Under each rotor of a spraying drone a vertical stem carries a pair of nozzles. Design the piece between stem and nozzles. Heights count from the stem's lower end.

- Stem: 14 mm round with two flats, 11 mm apart, over the last 16 mm, and an M5 thread up its middle, 14 mm deep.
- Nozzles: 116 mm to either side, shoulder 44 mm below the stem's end. Each has an upright M10 x 1 spigot, 32 mm long, with flats 8.6 mm apart that lie parallel to its fan, and a 4 mm nut on top.
- The fans must stay in line, so nothing may turn on its seat.
- Crop tops or a careless hand push a nozzle with 30 N up or down.
- Crop chemicals, rain, sun.
- 1,800 a year.

Keyed holes at both ends and 1,800 pieces a year suit a moulding. PA6-GF30 gives the stiffness.

The yoke is a shallow arch, 18 mm wide and 18 mm deep, that drops toward the nozzles. It is a channel open below, with 2.5 mm walls and three thin cross ribs a side, so it moulds without thick spots. In the middle a collar takes 10 mm of the stem's flats, and an M5 screw pulls the 4 mm floor against the stem. The lower edge is notched there by 6 mm.

At that notch the channel is only 12 mm deep. There, beside the collar, 30 N at a nozzle makes 3.2 N·m and about 21 MPa, which is modest for this nylon. The end bosses are 27 mm tall, which leaves the spigot just enough thread for its nut, and their flatted holes keep the fans in line.

CAD program (CadQuery, mm):

```python
"""Hanger yoke. The stem's lower end is at z = -4, and the nozzles lie along x."""

import math

import cadquery as cq

CLEAR = {3: 3.4, 4: 4.5, 5: 5.5, 6: 6.6}
DRAFT = 1
STEM_D = 14
STEM_FLATS = (11, 16)
NOZZLE_X, YOKE_W, YOKE_WALL, YOKE_DROP, YOKE_DEPTH = 116, 18, 2.5, 24, 18
YOKE_CROWN = 4
YOKE_COLLAR = 6
YOKE_EYE_Z = -48
NOZZLE_THREAD = (10, 1)
NOZZLE_FLATS = 8.6


def flatted(diameter, flats, z):
    """A circle with two flats, which face along y."""
    r, y = diameter / 2, flats / 2
    x = math.sqrt(r**2 - y**2)
    return (
        cq.Workplane("XY", origin=(0, 0, z))
        .moveTo(-x, -y)
        .lineTo(x, -y)
        .threePointArc((r, 0), (x, y))
        .lineTo(-x, y)
        .threePointArc((-r, 0), (-x, -y))
        .close()
        .val()
    )


YOKE_HALF = NOZZLE_X + YOKE_W / 2
YOKE_FLOOR, YOKE_RIBS, YOKE_NOTCH = 8, (32, 60, 88), (20, 6)


def yoke_under(drop, notch=False):
    """All that lies under the yoke's arch, lowered by a drop."""
    reach, crown = YOKE_HALF + 40, -YOKE_CROWN - drop
    sag = YOKE_DROP * (reach / YOKE_HALF) ** 2
    under = (
        cq.Workplane("XZ")
        .moveTo(-reach, crown - sag)
        .threePointArc((0, crown), (reach, crown - sag))
        .lineTo(reach, -120)
        .lineTo(-reach, -120)
        .close()
        .extrude(60, both=True)
    )
    if notch:
        half, depth = YOKE_NOTCH
        under = under.union(
            cq.Workplane("XZ")
            .polyline([(-half - 8, crown - 3), (half + 8, crown - 3), (half - 4, crown + depth), (4 - half, crown + depth)])
            .close()
            .extrude(60, both=True)
        )
    return under


def yoke_body(wall):
    body = (
        cq.Workplane("XY", origin=(0, 0, YOKE_EYE_Z - 4))
        .slot2D(2 * (YOKE_HALF - wall), YOKE_W - 2 * wall)
        .extrude(-YOKE_EYE_Z + 4, taper=DRAFT)
        .intersect(yoke_under(wall))
    )
    if not wall:
        body = body.faces(">Z").edges().fillet(2)
    return body


def yoke_room():
    # The channel under the arch, between its ribs and bosses
    room = yoke_body(YOKE_WALL)
    for x in (*YOKE_RIBS, *(-x for x in YOKE_RIBS)):
        rib = (
            cq.Workplane("XZ")
            .polyline([(x - 0.5, -50), (x + 0.5, -50), (x + 1, 0), (x - 1, 0)])
            .close()
            .extrude(YOKE_W, both=True)
        )
        room = room.cut(rib)
    return room.cut(cq.Solid.makeCone(4.9, 5.1, YOKE_FLOOR, cq.Vector(0, 0, -YOKE_FLOOR)))


YOKE_EYE_H = -YOKE_EYE_Z - YOKE_CROWN - YOKE_DROP + 7


def yoke_eye_hole():
    """The hole whose flats key a nozzle body."""
    return cq.Solid.makeLoft(
        [flatted(NOZZLE_THREAD[0] + play, NOZZLE_FLATS + play, z) for z, play in ((0, 0.7), (YOKE_EYE_H, 0.2))],
        True,
    )


collar = cq.Solid.makeLoft(
    [flatted(STEM_D + more, STEM_FLATS[0] + more, z) for z, more in ((-YOKE_CROWN - 2.2, 4.8), (YOKE_COLLAR, 4.4))],
    True,
)
socket = cq.Solid.makeLoft(
    [flatted(STEM_D + play, STEM_FLATS[0] + play, z) for z, play in ((-YOKE_CROWN, 0.2), (YOKE_COLLAR, 0.4))],
    True,
)
yoke = (
    yoke_body(0)
    .cut(yoke_under(YOKE_DEPTH, True))
    .union(collar)
    .cut(yoke_room())
    .cut(socket)
    .cut(cq.Workplane("XY").circle(CLEAR[5] / 2).extrude(15, both=True))
)

eyes_at = [(side * NOZZLE_X, 0, YOKE_EYE_Z) for side in (1, -1)]
for x, y, z in eyes_at:
    eye = cq.Workplane(obj=cq.Solid.makeCone(7.3, 7.75, YOKE_EYE_H + 1, cq.Vector(x, y, z)))
    yoke = (
        yoke.union(eye.intersect(yoke_under(YOKE_WALL / 2)))
        .union(cq.Solid.makeCone(7.1, 6.9, 8, cq.Vector(x, y, z + YOKE_EYE_H - 8)))
        .cut(yoke_eye_hole().moved(cq.Location((x, y, z))))
    )

result = yoke
```
